- End stop for a kart's sliding steering bar, one at each end.
- It is clamped between the bar's 20 mm end and a ball joint with a 22 mm shoulder, which is cut by two spanner flats 19 mm across. The joint's M10 stud, 17 mm long, passes through it and needs at least 12 mm of thread in the bar.
- At full lock it meets the end of a bronze guide. That face is a ring of 20.4 mm inside and 25 mm outside diameter, on the same axis.
- Force on contact: up to 3.6 kN.
- Exposed to rain and grit.
- 100 a year.

Without a stop, the joint's shoulder would hit the guide on a ring only 0.8 mm wide and broken by the two flats. A washer of 24 mm diameter widens that to 1.8 mm. The contact area becomes 125 mm², so 3.6 kN gives 29 MPa on the bronze.

I do not go past the guide's 25 mm edge, since more width would add no contact. The joint's shoulder backs the washer from behind, so it is squeezed and hardly bent. At the two flats it stands out up to 2.5 mm unbacked. There the guide presses with 52 N per mm of edge, 1.6 mm out from the flat, which bends the 3 mm steel at about 55 MPa, far below its yield of 355 MPa.

Thickness is 3 mm, which leaves 14 mm of stud in the bar. The 10.3 mm hole centres it closely on the M10 thread.

It is laser-cut from S355 plate, then tumbled to take off the burrs that would score the guide, and zinc-plated.

The part in CadQuery (millimetres):

```python
"""Rack limiter. Clamped under the inner joint, it meets the guide's end at full lock."""

import cadquery as cq

LIMITER_T = 3

result = cq.Workplane("XY").circle(24 / 2).circle(10.3 / 2).extrude(LIMITER_T)
```
